- The thumb lifts this piece 5 mm to open a server bezel's latch. 100,000 a year.
- Datum: bezel's left end, bottom edge, server's face (x, y, z in mm).
- It shows through a frame slot 4.6 wide at x = 9.5, y = 9.75 to 27.25, whose ends are the stops. The front there is at z = 21.1 and leans 12.4°; trim stands 1.2 proud. The frame's inside is 3.4 behind the front.
- It lifts a rocker's 3.6 mm round knob, from x = 7.4, y = 7.5 to y = 12.5, at z = 7.3 to 10.3. The knob also drives it back.
- A steel plate lies at z = 7.1, from y = 5.5 to 35.5, with a bay left of x = 9.8 at y = 14.8 to 24.4. A bolt slides on it, up to z = 9.7, at y = 17 to 26. Right of x = 7.1 it starts at y = 15.6, and this wider part moves 4.9 to the right with the lift.
- Inner walls: x = 2.1 and y = 2.1. On the right, the frame's bosses reach to x = 12. An ear of the plate stands against the lower wall at x = 9 to 16, up to z = 17, and its screw ends at y = 5.3.
- Load: 20 N in use; 100 N when the latch is locked.

It slides on steel and zinc and has a complex shape, so I mould it in acetal.

- **Pad:** 4.4 × 12.5 mm, which leaves 5 mm in the slot. Five ribs grip the thumb, and a lip at the top stands 1 mm above the trim to push against.
- **Flange:** it runs behind the frame with 0.2 mm of play, so the pad can't come out.
- **Feet:** a thumb at the front and a knob at the back tilt the piece. Two feet, 26 mm over both, stand astride the bolt and run on the plate. At rest the lower one hangs 2.9 mm past the plate's edge, which leaves 23 mm to stand on.
- **Fork:** the lower foot is a fork with a 3.8 mm slot for the knob. Its lower tine lifts. At 100 N, 4.5 mm below its root, a 5.7 × 3 mm section sees 53 MPa; acetal yields near 65. At 2 mm thick it would see about 118 MPa. The slot's roots are rounded.

The pad is cored from behind and the thick tine's root from the front, against sink marks.

The part in CadQuery (millimetres):

```python
"""Release slider. x and y are the brief's; z = 0 is the back of the flange, 14.3 mm in front of the server's face.
END_Z, CROWN, FLANGE_Z and COVER_Z are measured from the server's face."""

import cadquery as cq

WALL = 1.8
END_Z, CROWN = 19, 33.5  # z of the face, at the ends and in the middle
KNEE_X = 66
DRAFT = 0.75
CORE_DRAFT = 1.5
POCKET = 1.6
SLIDER_X, SLIDER_Y, PAD_W, PAD_L, LIFT = 9.5, 16, 4.4, 12.5, 5
PAD_TOP, GRIP_R, GRIP_PITCH, GRIP_RIBS, LIP_L, LIP_H = 0.4, 0.6, 1.8, 5, 2.4, 1.8
FLANGE_X, FLANGE_Y, FLANGE_Z, PAD_CORE = 2.8, (6.5, 28.8), 14.3, 5.5
FORK_X, FORK_WALL, FOOT_DRAFT = (4.8, 8.5), 2, 0.5
TINE_T, BRIDGE_T, NOTCH_R, FORK_R = 3, 1, 1.8, 1.2  # the fork's lower tine bears the thumb while the bolt is locked
TINE_CORE, TINE_CORE_D = (5.4, 4.8), 1.8
PLAY, FIT = 0.2, 0.1  # a side
PIVOT = (14.5, 10)
KNOB_D = 3.6
COVER_Z = 7.1
LIFT_KNOB_Y = PIVOT[1] - LIFT / 2


def patch(xs, ys):
    """A rectangle between two x and two y."""
    return cq.Sketch().polygon([(xs[0], ys[0]), (xs[1], ys[0]), (xs[1], ys[1]), (xs[0], ys[1]), (xs[0], ys[0])])


face = cq.Plane(
    origin=(0, SLIDER_Y, END_Z - FLANGE_Z),
    xDir=(KNEE_X, 0, CROWN - END_Z),
    normal=(END_Z - CROWN, 0, KNEE_X),
)
gap = KNOB_D + 2 * FIT
across, fork = (FLANGE_X, SLIDER_X + PAD_W / 2), (LIFT_KNOB_Y - gap / 2 - TINE_T, LIFT_KNOB_Y + gap / 2 + FORK_WALL)

# cut from the fork, it leaves an arch between the tines
notch = (
    cq.Workplane("XY", origin=(FORK_X[1], LIFT_KNOB_Y, -BRIDGE_T))
    .slot2D(2 * (FORK_X[1] - FORK_X[0]), gap)
    .extrude(-FLANGE_Z, taper=-FOOT_DRAFT)
    .faces(">Z")
    .edges()
    .fillet(NOTCH_R)
)

# cut from the pad, it leaves the ribs and the lip
grip = cq.Plane(origin=face.toWorldCoords((0, 0, PAD_TOP)), xDir=face.yDir, normal=face.xDir)
ribs = (
    cq.Workplane(grip)
    .center(-LIP_L / 2, 0)
    .rarray(GRIP_PITCH, GRIP_PITCH, GRIP_RIBS, 1)
    .circle(GRIP_R)
    .extrude(2 * SLIDER_X)
)
lip = (
    cq.Workplane(grip)
    .placeSketch(patch((PAD_L / 2 - LIP_L, PAD_L / 2), (-LIP_H, LIP_H)).vertices().fillet(0.9))
    .extrude(2 * SLIDER_X)
)
thumb = (
    cq.Workplane(grip)
    .placeSketch(patch((-PAD_L, PAD_L), (0, PAD_L)))
    .extrude(2 * SLIDER_X)
    .cut(ribs)
    .cut(lip)
)

# the flange runs behind the frame
flange = (
    cq.Sketch()
    .polygon([
        (FLANGE_X, fork[0]),
        (FORK_X[1], fork[0]),
        (FORK_X[1], FLANGE_Y[0]),
        (across[1], FLANGE_Y[0]),
        (across[1], FLANGE_Y[1]),
        (FLANGE_X, FLANGE_Y[1]),
        (FLANGE_X, fork[0]),
    ])
    .vertices("<X")
    .fillet(0.4)
    .reset()
    .vertices(cq.selectors.NearestToPointSelector((FORK_X[1], FLANGE_Y[0], 0)))
    .fillet(FORK_R)
)
frame = cq.Workplane(face).workplane(offset=-POCKET - WALL - PLAY).rect(60, 60).extrude(PAD_L)
slider = cq.Workplane("XY").placeSketch(flange).extrude(PAD_L / 3, taper=FOOT_DRAFT).cut(frame)

pad = (
    cq.Workplane("XY")
    .placeSketch(
        patch((SLIDER_X - PAD_W / 2, SLIDER_X + PAD_W / 2), (SLIDER_Y - PAD_L / 2, SLIDER_Y + PAD_L / 2))
        .vertices()
        .fillet(0.8)
    )
    .extrude(PAD_L, taper=FOOT_DRAFT)
)
slider = slider.union(pad).cut(thumb)

# two feet run on the steel plate (COVER_Z), astride the bolt; the lower is a fork for the rocker
lower = patch((FLANGE_X, FORK_X[1]), fork).vertices("<Y").fillet(0.4)
upper = patch(across, (FLANGE_Y[1] - FORK_WALL, FLANGE_Y[1])).vertices("<X").fillet(0.4)
for foot in (lower, upper):
    slider = slider.union(
        cq.Workplane("XY").placeSketch(foot).extrude(COVER_Z + PLAY - FLANGE_Z, taper=FOOT_DRAFT)
    )
slider = (
    slider.cut(notch)
    .edges(cq.selectors.NearestToPointSelector(((FLANGE_X + FORK_X[1]) / 2, fork[1], 0)))
    .fillet(FORK_R)
)

# cored from behind
pad_core = (
    cq.Workplane("XY", origin=(SLIDER_X, SLIDER_Y, 0))
    .slot2D(PAD_L - 3, PAD_W - 2.8, 90)
    .extrude(PAD_CORE, taper=DRAFT)
)
# the lower tine's root is cored from the front, under the frame
tine_core = (
    cq.Workplane("XY", origin=(*TINE_CORE, 0))
    .circle(TINE_CORE_D / 2)
    .extrude(PAD_CORE, taper=-CORE_DRAFT)
)

result = slider.cut(pad_core).cut(tine_core)
```
